This pinion carries a servo motor's torque into the shoulder gearbox of a robot.

- Datum: the motor's flange face, z = 0; the gearbox lies toward −z.
- It drives three wheels at once: module 2, 66 teeth, 20° pressure angle, profile shift −0.3, 81 mm from the motor's axis, from z = −48 to −36.
- The motor's hollow shaft has a 28 mm bore from z = −12 to 18, then an internal spline of module 1.25 with 20 teeth, cut like a gear's to full depth at 20° pressure angle, from z = 18 to 39. An M6 thread on the axis starts at z = 39.
- Torque: 75 N m at peak, both ways. Speed: up to 4,250 rpm. The ratio needs 15 teeth.
- It runs in gear oil. The motor must come off with the pinion still in it.
- 300 a year are needed.

Fifteen teeth are few enough for a hob to undercut their roots at 20°. A profile shift of +0.3 prevents that, and balances the wheels' −0.3, so the 81 mm distance holds. The teeth are 14 mm wide and overlap the wheels by 1 mm on both sides.

The spline only drives. A ground journal, 27.99 mm in the 28 mm bore and 18 mm long, centres the pinion, so that the three wheels share the load. A long M6 screw through a 6.6 mm bore holds it in the shaft.

The piece is turned from 16MnCr5, hobbed at both ends and case-hardened: hard flanks for the teeth, a tough core for reversing torque. Only the journal is ground. Necks beside gear and spline give the hob its run-out. The thinner one is 19 mm; with the bore, 75 N m twists it to 57 MPa.

CAD program (CadQuery, mm):

```python
"""A2 pinion."""

import math
import cadquery as cq

LEAD = 1  # lead-in of pilots and seats
PLAY = 0.04
CLEAR = {3: 3.4, 4: 4.5, 5: 5.5, 6: 6.6, 8: 9, 10: 11, 12: 13.5, 16: 17.5, 20: 22, 24: 26}

MOTOR_SPLINE = (1.25, 20)  # module, teeth
MOTOR_JOURNAL = 28  # the bore in front of the spline, which centres the pinion
MOTOR_ROOF = 30  # the wall that it stands on, in which they end blind
PINION_Z = -MOTOR_ROOF - 5
JOURNAL_Z, SPLINE_Z, NECK_R = (-12, 6), (19, 39), 1
SHIFT, BACKLASH = 0.3, 0.12


def polar(radius, angle):
    return radius * math.cos(math.radians(angle)), radius * math.sin(math.radians(angle))


def gear(z, width, module, teeth, shift, backlash=BACKLASH, pressure=20):
    """An involute gear, with a tooth on +x."""
    alpha, pitch = math.radians(pressure), module * teeth / 2
    base, tip, root = pitch * math.cos(alpha), pitch + module * (1 + shift), pitch - module * (1.25 - shift)
    thick = module * (math.pi / 2 + 2 * shift * math.tan(alpha)) - backlash
    middle = (base + tip) / 2

    def half(r):
        roll = math.acos(min(base / r, 1))
        return math.degrees(thick / (2 * pitch) + math.tan(alpha) - alpha - math.tan(roll) + roll)

    profile = cq.Workplane("XY", origin=(0, 0, z)).moveTo(*polar(root, -half(base)))
    for k in range(teeth):
        a = 360 * k / teeth
        if k:
            profile = profile.lineTo(*polar(root, a - half(base)))
        profile = (
            profile.lineTo(*polar(base, a - half(base)))
            .threePointArc(polar(middle, a - half(middle)), polar(tip, a - half(tip)))
            .lineTo(*polar(tip, a + half(tip)))
            .threePointArc(polar(middle, a + half(middle)), polar(base, a + half(base)))
            .lineTo(*polar(root, a + half(base)))
        )
    return profile.close().extrude(width)


def neck(radius, z0, z1):
    """A neck that flares into its neighbours."""
    flare = radius + NECK_R + 0.1
    return (
        cq.Workplane("XZ")
        .moveTo(0, z0)
        .lineTo(flare, z0)
        .lineTo(radius + NECK_R, z0)
        .threePointArc(
            (radius + NECK_R * (1 - math.sqrt(0.5)), z0 + NECK_R * (1 - math.sqrt(0.5))),
            (radius, z0 + NECK_R),
        )
        .lineTo(radius, z1 - NECK_R)
        .threePointArc(
            (radius + NECK_R * (1 - math.sqrt(0.5)), z1 - NECK_R * (1 - math.sqrt(0.5))),
            (radius + NECK_R, z1),
        )
        .lineTo(flare, z1)
        .lineTo(0, z1)
        .close()
        .revolve(360, (0, 0, 0), (0, 1, 0))
    )


# The blank: gear, neck, journal, neck and spline. The necks give the hob its run-out.
module, teeth, width = 2, 15, 14
fine, splines = MOTOR_SPLINE
tip, crest = module * (teeth / 2 + 1 + SHIFT), fine * (splines / 2 + 1)
journal = (MOTOR_JOURNAL - PLAY / 4) / 2
near, far = (
    math.floor(min(2 * r - 4.5 * m - 0.3, MOTOR_JOURNAL - 1)) / 2 - NECK_R
    for r, m in ((tip, module), (crest, fine))
)

lead_in = (
    cq.Workplane("XZ")
    .polyline([
        (crest + 1, SPLINE_Z[1] - LEAD - 1),
        (crest + 1, SPLINE_Z[1]),
        (crest - LEAD, SPLINE_Z[1]),
    ])
    .close()
    .revolve(360, (0, 0, 0), (0, 1, 0))
)

result = (
    gear(PINION_Z - width, width, module, teeth, SHIFT)
    .union(neck(near, PINION_Z, JOURNAL_Z[0]))
    .union(
        cq.Workplane("XY", origin=(0, 0, JOURNAL_Z[0]))
        .circle(journal)
        .extrude(JOURNAL_Z[1] - JOURNAL_Z[0])
    )
    .union(neck(far, JOURNAL_Z[1], SPLINE_Z[0]))
    .union(gear(SPLINE_Z[0], SPLINE_Z[1] - SPLINE_Z[0], fine, splines, 0, 0.05))
    .cut(lead_in)
    .faces(">Z")
    .workplane(origin=(0, 0, SPLINE_Z[1]))
    .hole(CLEAR[6])
)
```
